- Rear end support of a slide that moves a 2.3 kg weight along a robotic fish to tilt it.
- Datum: the drive screw's axis.
- Two 10 mm guide rods end here, 32 mm to each side of the axis.
- A tray lies 30 mm below and a board deck 32 mm above. Each has two M4 screws, 36 mm to each side.
- Gear motor behind: 36 mm body, 22 mm pilot 2.5 mm high, four M3 threads on a 28 mm circle at 45 degrees, 7 mm deep.
- A 20 mm shaft coupling turns on the axis and reaches 7 mm past the support's front plane.
- Loads: 200 N along the rods when the weight meets its stops; motor torque 0.9 N m. The screw's thrust is taken elsewhere.
- Dry housing. 5 a year.

This support sets the height of the deck and the line of rods and motor, so it has to be accurate in two directions. I mill it from 6061 in three set-ups: 90 x 62 x 12 mm, with its top and bottom faces as seats for deck and tray.

The rods sit in blind 10 mm holes, 8 mm deep. The 4 mm left behind them takes the 200 N when the weight reaches its end, so the rods need no screws.

One 22.1 mm bore goes right through. It centres the motor's pilot from behind and gives the 20 mm coupling 1 mm of air all round in front, which keeps the slide short. Four 3.4 mm holes take M3 x 18 screws, 6 mm of which enter the motor. The M4 threads are 11 mm deep, in the middle of the thickness.

CAD program (build123d, mm):

```python
"""Motor block."""

import math
from collections import namedtuple
from build123d import *

RIGHT = (0, 1, 0)
LEFT = (0, -1, 0)
DOWN = (0, 0, -1)
SIDES = (-1, 1)
PITCH = {3: 0.5, 4: 0.7, 5: 0.8, 6: 1, 8: 1.25, 12: 1, 15: 1}  # ISO threads; M12 and M15 are fine
CLEAR = {3: 3.4, 4: 4.5, 5: 5.5, 6: 6.6}
DIVE_Z = 20
TRAY_Z = -10
DECK_Z = 52
Motor = namedtuple("Motor", "d gearbox can encoder hood boss boss_h shaft shaft_l key pcd thread")  # key: width, height over the shaft, from, to
DIVE_MOTOR = Motor(36, 33, 57, 14, 34, 22, 2.5, 8, 20, None, 28, 3)
WEIGHT = (90, 90, 38)
GUIDE_D = 10
GUIDE_Y = 32
GUIDE_SEAT = 8
BLOCK_T = 12
BLOCK_SCREW_Y = 36
BLOCK_TAP = 11


def facing(at, way):
    """A place whose z axis points that way."""
    return Location(Plane(origin=at, z_dir=way))


def circle_of(d, count, start=0):
    return [(d / 2 * math.cos(a), d / 2 * math.sin(a)) for a in (math.radians(start + 360 * k / count) for k in range(count))]


def block(x, y, z, mode=Mode.ADD):
    """A box between two values on each axis; one number stands for a centred width."""
    (x0, x1), (y0, y1), (z0, z1) = (sorted(v) if isinstance(v, tuple) else (-v / 2, v / 2) for v in (x, y, z))
    with Locations((x0, y0, z0)):
        Box(x1 - x0, y1 - y0, z1 - z0, align=Align.MIN, mode=mode)


def boss(points, way, d, length, mode=Mode.ADD):
    with Locations(*[facing(p, way) for p in points]):
        Cylinder(d / 2, length, align=(Align.CENTER, Align.CENTER, Align.MIN), mode=mode)


def holes(points, way, d, depth, mouth=0):
    """Holes that start at the points; mouth is the diameter of a 90 degree lead-in or countersink."""
    boss(points, way, d, depth, Mode.SUBTRACT)
    if mouth:
        with Locations(*[facing(p, way) for p in points]):
            Cone(mouth / 2, d / 2, (mouth - d) / 2, align=(Align.CENTER, Align.CENTER, Align.MIN), mode=Mode.SUBTRACT)


def tapped_holes(points, way, size, depth):
    """Blind threads, drilled two pitches deeper."""
    holes(points, way, size, depth)
    holes(points, way, size - PITCH[size], depth + 2 * PITCH[size])


def end_block():
    """The plate with its rod seats and M4 threads. The origin is on the drive screw's axis, at mid-thickness; z points to the weight, y up to the deck."""
    block(WEIGHT[1], (TRAY_Z - DIVE_Z, DECK_Z - DIVE_Z), BLOCK_T)
    holes([(s * GUIDE_Y, 0, BLOCK_T / 2) for s in SIDES], DOWN, GUIDE_D, GUIDE_SEAT, mouth=GUIDE_D + 1)
    for y, way in ((TRAY_Z, RIGHT), (DECK_Z, LEFT)):
        tapped_holes([(s * BLOCK_SCREW_Y, y - DIVE_Z, 0) for s in SIDES], way, 4, BLOCK_TAP)


with BuildPart() as end:
    end_block()
    holes([(0, 0, BLOCK_T / 2)], DOWN, DIVE_MOTOR.boss + 0.1, BLOCK_T)
    holes([(x, y, BLOCK_T / 2) for x, y in circle_of(DIVE_MOTOR.pcd, 4, 45)], DOWN, CLEAR[3], BLOCK_T)

result = end.part
```
